This body carries coils and circuit board on a brake block's valve face, 136 x 148 mm. Positions are x/y from the middle of its front edge.

- Fourteen coils, 15 mm across, 20.3 high, each with two board pins, 2.54 mm to either side of its middle along x: -46.5/43, -46.5/60, -46.5/116, -46.5/135, -38/77, -29.5/43, -29.5/60, -29.5/125, -21/77, -12.5/116, -12.5/135, 27/125, 49/135, 51/41.
- Sensors reach the board at 51/60, -38/89, 51/100; 3 mm motor rods at 8/22, 20/22, 32/22; a 7.5 mm stalk at -3/22.
- The block offers M4 threads at 60/7, -54/25, -54/88.5, 52/78, 6/132.5 and a 4.2 mm hole at -60/7.
- The board lies 30.4 mm from the face, and its capacitors need a 35 x 26 mm opening at -26.5/20; a lid closes the unit at 40 mm.
- The harness plug needs a 22 x 74 mm collar at -95/73, with lever pegs.
- Splash, -40 to 80 °C; removable from the lid's side. 300,000 yearly.

I mould this in PBT-GF30, which keeps its size in heat and damp, so the pins stay in line with the board.

A 2.5 mm floor divides it. Above stands a box for the coils, below hangs a tray for the board. The tray is 177 mm long, because the plug's collar has to stand beside the block.

The coils rest on the floor. Each pin drops through a funnel that narrows from 3 to 1 mm, so all 28 find the board together. Similar funnels lead in the motor rods.

Six 11 mm posts reach the block and set the height, while the box's rim stops 1.6 mm short to leave room for a squeezed gasket. Five of the posts are bored for steel sleeves, since plastic alone would creep under the screws. Four of them continue downward as 12 mm wells through the board to the lid, so a driver reaches the screws from outside. A 4 mm peg on the sixth post sets the unit's place before the screws go in; the motor rods are in their funnels by then.

A lip round the tray fits inside the lid for bonding. Most walls are about 3 mm or less, with 0.75 degrees of draft.

CAD program (FreeCAD, mm):

```python
"""Housing. x and y are the brief's; z = 0 is the underside of the floor, and z rises to the block's face at 23.

BLOCK_Z, FLOOR_Z and BOARD_Z count from the outside of the lid.
"""

import math
import FreeCAD as App
import Part
from FreeCAD import Vector

BLOCK_Z = 40
FRONT_MOUTH = (51, 39)
PORTS = [(-55, 43), (-55, 60), (-55, 116), (-21, 135)]  # wheel ports, M12 x 1 to ISO 4038
FEEDS = (-46.5, -5, 36)
MASTER_Y, MASTER_H = 100, 24
BOND = 0.1
FEED_GROOVES = (-5, 49)
MOTOR_X, MOTOR_Y = 14, 59
LEADS = [(6 + 12 * k, -37) for k in (-1, 0, 1)]
TERMINAL_D = 3
STALK_AT = (-17, -37)
STALK_D = 7.5
X1, X2, X3, X4, X5, X6, X7 = FEEDS[0], -38, -29.5, PORTS[3][0], -12.5, 27, FRONT_MOUTH[0]
Y1 = PORTS[0][1]
Y2 = PORTS[1][1]
Y4 = 77
Y6 = PORTS[2][1]
Y7 = 125
Y8 = PORTS[3][1]
MID = 17
HIGH = 32
UPPER = FRONT_MOUTH[1]
OPEN_VALVES = {"inlet 1": (X3, Y1, HIGH), "inlet 2": (X3, Y2, HIGH), "inlet 3": (X5, Y6, MID), "inlet 4": (X5, Y8, MID),
               "test": (FEED_GROOVES[1], Y8, MID)}
MASTER_VALVES = {"master A": (X4, Y4, MASTER_H), "master B": (X6, Y7, MASTER_H)}
SHUT_VALVES = {**{f"outlet {k + 1}": (X1, y, HIGH) for k, (_, y) in enumerate(PORTS)},
               "plunger A": (X2, Y4, MID), "plunger B": (X3, Y7, MID), "simulator": (X7, 41, UPPER)}
VALVES = OPEN_VALVES | MASTER_VALVES | SHUT_VALVES
PRESSURE_SENSORS, TRAVEL_SENSOR = [(X7, Y2, UPPER), (X2, 89, MID)], (X7, MASTER_Y)
FLOOR_Z = 17
FLOOR_T = 2.5
WALL = 3
DRAFT = 0.75
GASKET_GAP = 1.6
TRAY = [(-111, 12, 8), (-96, 5, 12), (-70, 0.5, 20), (-53, 0.5, 6), (-46, -15, 8), (36, -15, 10), (66, 22, 12), (66, 146, 8), (-111, 146, 14)]
BOX = [(-66, 23, 6), (-45, 2, 6), (45, 2, 6), (66, 23, 6), (66, 146, 8), (-66, 146, 8)]
STEP, BLEND = [(-42, -8, 3), (7, -8, 3), (7, 3), (-42, 3)], 2
CORNER_SCREW, PEG_AT, PEG, POST_D, HEAD_ROOM = (60, 7), (-60, 7), (4, 4), 11, (7.6, 4.5)
WELLS = [(-54, 25), (-54, 88.5), (52, 78), (6, 132.5)]
WELL_D = 12
WELL_BORE = 8.2
HOUSING_SCREWS = [CORNER_SCREW, *WELLS]
LIMITER_D, POST_RING, POST_RECESS = 5.8, (6, 1), 8.6  # a ring seals each well against the block
VENT_AT, VENT_D, WINDOW_AT, WINDOW = (-82, 128), 8, (-26.5, 20), (35, 26)  # the capacitors stand through the window
POCKETS = [(s * 51.5, z, 6, 6, 12) for s in (-1, 1) for z in (6.5, 14)] + [(-81, -4, 7, 6.5, 3.8)]  # x, z, width, height, y of the floor
LID_T, LID_H, LID_R, LID_GAP = 0.91, 6.4, 2.7, 0.5
BOARD_Z = 8
BOARD_T = 1.6
BOARD_SCREWS = [(-96, 22), (-96, 124), (-74, 72), (-3, 8), (42, 12), (36, 88), (24, 134)]
PIN_PITCH = 2.54
PIN_HOLE = 1
PLUG_AT, COLLAR, HEADER = (-95, 73), (22, 74, 22), (15, 62)
CAM_PEG_D, CAM_PEG_Z, CAM_PEG_END, KEY_Y, KEY = 5, 12.5, 16, -20, (1.5, 2.5)  # for the plug's lever, and against a plug turned round
PHASE_PINS = [(MOTOR_X + x, MOTOR_Y + y) for x, y in LEADS]
HALL_AT = (MOTOR_X + STALK_AT[0], MOTOR_Y + STALK_AT[1])


def bends(points, z):
    """The start, middle and end of the arc at each corner; at a sharp corner the three are one point."""
    corners, arcs = [Vector(p[0], p[1], z) for p in points], []
    for k, p in enumerate(corners):
        come, go = (p - corners[k - 1]).normalize(), (corners[(k + 1) % len(corners)] - p).normalize()
        radius = points[k][2] if len(points[k]) > 2 else 0
        half = come.getAngle(go) / 2
        reach = radius * math.tan(half)
        middle = p + (go - come).normalize() * (radius / math.cos(half) - radius)
        arcs.append((p - come * reach, middle, p + go * reach))
    return arcs


def outline(points, z=0):
    """A face at height z, bounded by (x, y) or (x, y, corner radius), ready to extrude."""
    arcs, edges = bends(points, z), []
    for k, (start, middle, end) in enumerate(arcs):
        edges.append(Part.LineSegment(arcs[k - 1][2], start).toShape())
        if len(points[k]) > 2:
            edges.append(Part.Arc(start, middle, end).toShape())
    return Part.Face(Part.Wire(edges))


def shifted(points, by):
    """The same closed line moved to its left, which is inward."""
    corners, moved = [Vector(p[0], p[1], 0) for p in points], []
    for k, p in enumerate(corners):
        come, go = (p - corners[k - 1]).normalize(), (corners[(k + 1) % len(corners)] - p).normalize()
        q = p + Vector(0, 0, 1).cross(come + go) * (by / (1 + come.dot(go)))
        moved.append((q.x, q.y, *(r - by * math.copysign(1, come.cross(go).z) for r in points[k][2:])))
    return moved


def drafted(points, height, draft, z=0):
    """A solid on a counterclockwise outline at height z that narrows by the draft angle, up or down."""
    end = shifted(points, abs(height) * math.tan(math.radians(draft)))
    faces = [outline(points, z), outline(end, z + height)]
    near, far = bends(points, z), bends(end, z + height)
    for k, (a, b) in enumerate(zip(near, far)):
        faces.append(Part.Face(Part.makePolygon([near[k - 1][2], a[0], b[0], far[k - 1][2], near[k - 1][2]])))
        if len(points[k]) > 2:
            centre = Part.Circle(*a).Center
            u, v = a[0] - centre, a[2] - centre
            side = Part.LineSegment(a[0], b[0]).toShape()
            faces.append(side.revolve(centre, u.cross(v).normalize(), math.degrees(u.getAngle(v))))
    solid = Part.Solid(Part.Shell(faces))
    if solid.Volume < 0:
        solid.reverse()
    return solid


def rounded(at, width, height, *radius):
    """The corners of a rectangle, sharp if it has no radius, for outline."""
    return [(at[0] + i * width / 2, at[1] + j * height / 2, *radius) for i, j in ((-1, -1), (1, -1), (1, 1), (-1, 1))]


def cones(places, foot, top, height, z=0):
    """Upright cones that stand at height z, with the radii of their foot and top."""
    return [Part.makeCone(foot, top, height, Vector(x, y, z)) for x, y in places]


def placed(pins, at):
    return [(at[0] + x, at[1] + y) for x, y in pins]


BOX_H, STEP_H = BLOCK_Z - FLOOR_Z, 6
COIL_PINS = [(-PIN_PITCH, 0), (PIN_PITCH, 0)]
COIL_HOLES = [p for at in VALVES.values() for p in placed(COIL_PINS, at)]
FLOOR_HOLES = [*((at[:2], 8) for at in (*PRESSURE_SENSORS, TRAVEL_SENSOR)), (HALL_AT, STALK_D + 1), (VENT_AT, VENT_D)]
STEP_ROOM = [(STEP[0][0] + 2.2, STEP[0][1] + 2.2, 1), (STEP[1][0] - 2.2, STEP[1][1] + 2.2, 1), (STEP[1][0] - 2.2, 2), (STEP[0][0] + 2.2, 2)]


def housing_pocket(x, z, width, height, floor):
    inset = (floor + 1) * math.tan(math.radians(1))
    x1, x2, z1, z2 = x - width / 2, x + width / 2, z - height / 2, z + height / 2
    pocket = Part.makeWedge(x1, -1, z1, z1 + inset, x1 + inset, x2, floor, z2, z2 - inset, x2 - inset)
    return pocket.cut(outline(BOX).extrude(Vector(0, 0, BOX_H)))


skirt, lip = FLOOR_Z - LID_H - BOND, FLOOR_Z - LID_R - 0.7

# board tray, with a lip inside the lid
plate = outline(TRAY).extrude(Vector(0, 0, FLOOR_T))
plate = plate.makeFillet(BLEND, [e for e in plate.Edges if e.BoundBox.ZMin > FLOOR_T - 0.01])
housing = (
    drafted(TRAY, -skirt, DRAFT)
    .fuse(outline(shifted(TRAY, LID_T + LID_GAP), -skirt).extrude(Vector(0, 0, skirt - lip)))
    .cut(drafted(shifted(TRAY, 2.6), lip, DRAFT, -lip))
    .fuse(plate)
)

# coil box, with its corner bosses and their webs
housing = housing.fuse(drafted(BOX, BOX_H - GASKET_GAP, DRAFT))
for s in (-1, 1):
    web = [(s * 46.5, 1.5), (s * 58, 1.5), (s * 58, 11), (s * 55, 14), (s * 46.5, 5.5)]
    housing = housing.fuse(drafted(web[::s], BOX_H - 4, DRAFT))
housing = housing.cut(drafted(shifted(BOX, WALL - 0.1), -(BOX_H - FLOOR_T), DRAFT, BOX_H))

# blend at the foot of the front wall
wall_y, slant = BOX[1][1] + 0.1, BLEND * math.sqrt(0.5)
blend_x = STEP[0][0]
toe = Vector(blend_x, wall_y - BLEND, FLOOR_T)
heel = Vector(blend_x, wall_y, FLOOR_T)
head = Vector(blend_x, wall_y, FLOOR_T + BLEND)
hollow = Part.Arc(head, Vector(blend_x, wall_y - BLEND + slant, FLOOR_T + BLEND - slant), toe).toShape()
blend = Part.Face(Part.Wire([*Part.makePolygon([toe, heel, head]).Edges, hollow])).extrude(Vector(-2 * blend_x, 0, 0))

# step, a box with a drafted and rounded rim on three sides; its back is inside the wall
step_r, rim_r, lean = STEP[0][2], BLEND / 2, math.radians(2 * DRAFT)
left = Vector(STEP[0][0] + step_r, STEP[0][1] + step_r, 0)
right = Vector(STEP[1][0] - step_r, STEP[1][1] + step_r, 0)
up, back = Vector(0, 0, 1), Vector(0, STEP[2][1] - left.y, 0)
ring_r = step_r - (STEP_H - rim_r) * math.tan(lean) - rim_r / math.cos(lean)
low, middle, crest = [left + Vector(0, -ring_r - rim_r * math.cos(a), STEP_H - rim_r + rim_r * math.sin(a))
                      for a in (lean, (lean + math.pi / 2) / 2, math.pi / 2)]
rim_sides = Part.makePolygon([crest, left + up * STEP_H, left, left - Vector(0, step_r, 0), low])
rim = Part.Face(Part.Wire([*rim_sides.Edges, Part.Arc(low, middle, crest).toShape()]))
right_rim = rim.translated(right - left)
step = Part.makeBox(right.x - left.x, back.y, STEP_H, left).fuse([
    rim.extrude(right - left),
    rim.revolve(left, -up, 90),
    right_rim.revolve(right, up, 90),
    rim.rotated(left, up, -90).extrude(back),
    right_rim.rotated(right, up, 90).extrude(back),
])
housing = housing.fuse(blend).fuse(step).cut(drafted(STEP_ROOM, STEP_H - 2.2, 2 * DRAFT))

housing = (
    housing
    .fuse(cones([*HOUSING_SCREWS, PEG_AT], POST_D / 2 + 0.15, POST_D / 2 - 0.15, BOX_H))
    .cut(cones([PEG_AT], POST_D / 2 - 2.1, POST_D / 2 - 2.4, BOX_H - FLOOR_T))
    .fuse(cones([PEG_AT], PEG[0] / 2, PEG[0] / 2 - 0.3, PEG[1], BOX_H))
    .cut(cones(HOUSING_SCREWS, LIMITER_D / 2, LIMITER_D / 2 + 0.22, BOX_H))
    .cut(cones(HOUSING_SCREWS, HEAD_ROOM[0] / 2 + 0.1, HEAD_ROOM[0] / 2, HEAD_ROOM[1]))
)

well_h = FLOOR_Z - LID_T
recess_h = 0.8 * POST_RING[1]
housing = (
    housing
    .fuse(cones(WELLS, WELL_D / 2 - 0.2, WELL_D / 2, well_h, -well_h))
    .cut(cones(WELLS, WELL_BORE / 2, HEAD_ROOM[0] / 2 + 0.1, well_h, -well_h))
    .cut([Part.makeCylinder(POST_RECESS / 2, recess_h, Vector(x, y, BOX_H - recess_h)) for x, y in WELLS])
)

board_h = FLOOR_Z - BOARD_Z - BOARD_T
housing = (
    housing
    .fuse(cones(BOARD_SCREWS, 3, 3.2, board_h, -board_h))
    .cut([Part.makeCylinder(1.2, FLOOR_Z, Vector(x, y, 1 - FLOOR_Z)) for x, y in BOARD_SCREWS])
)

housing = housing.cut([Part.makeCylinder(d / 2, FLOOR_T, Vector(*at, 0)) for at, d in FLOOR_HOLES])
housing = housing.cut(outline(rounded(WINDOW_AT, *WINDOW, 2)).extrude(Vector(0, 0, FLOOR_T)))

# funnels key each coil by its pins, and lead them and the motor's rods to the board
for places, d in ((COIL_HOLES, PIN_HOLE), (PHASE_PINS, TERMINAL_D + 0.3)):
    housing = housing.cut(cones(places, d / 2, d / 2 + 1, FLOOR_T))

# connector collar, with a peg on each side for the plug's lever, and a key
peg_r = CAM_PEG_D / 2
peg_axis = Vector(PLUG_AT[0] - CAM_PEG_END, PLUG_AT[1], CAM_PEG_Z)
side, corner, bottom = [peg_axis + Vector(0, y, z) for y, z in ((-peg_r, 0), (-peg_r, -peg_r), (0, -peg_r))]
bow = Part.Arc(bottom, peg_axis + Vector(0, peg_r * math.sqrt(0.5), peg_r * math.sqrt(0.5)), side).toShape()
cam_pegs = Part.Face(Part.Wire([*Part.makePolygon([side, corner, bottom]).Edges, bow])).extrude(Vector(2 * CAM_PEG_END, 0, 0))
key = drafted(rounded((PLUG_AT[0] - COLLAR[0] / 2, PLUG_AT[1] + KEY_Y), 2 * KEY[0], KEY[1]), COLLAR[2], DRAFT)
housing = (
    housing
    .fuse(drafted(rounded(PLUG_AT, *COLLAR[:2], 3), COLLAR[2], DRAFT))
    .fuse(cam_pegs)
    .fuse(key)
    .cut(drafted(rounded(PLUG_AT, COLLAR[0] - 4, COLLAR[1] - 4, 1.2), -(COLLAR[2] - FLOOR_T), DRAFT, COLLAR[2]))
    .cut(outline(rounded(PLUG_AT, *HEADER)).extrude(Vector(0, 0, FLOOR_T)))
)

# harness clip frame and guard rib
for span in (FLOOR_T, 2 - skirt):
    housing = housing.fuse(drafted([(-86, 0.5), (-76, 0.5), (-76, 3), (-86, 4.5)], span, DRAFT))
for span in (FLOOR_T, -skirt):
    housing = housing.fuse(drafted([(-74.5, -2), (-72.7, -2), (-72.7, 2.5), (-74.5, 2.5)], span, DRAFT))
for sizes in POCKETS:
    housing = housing.cut(housing_pocket(*sizes))

result = housing.removeSplitter()
Part.show(result)
```
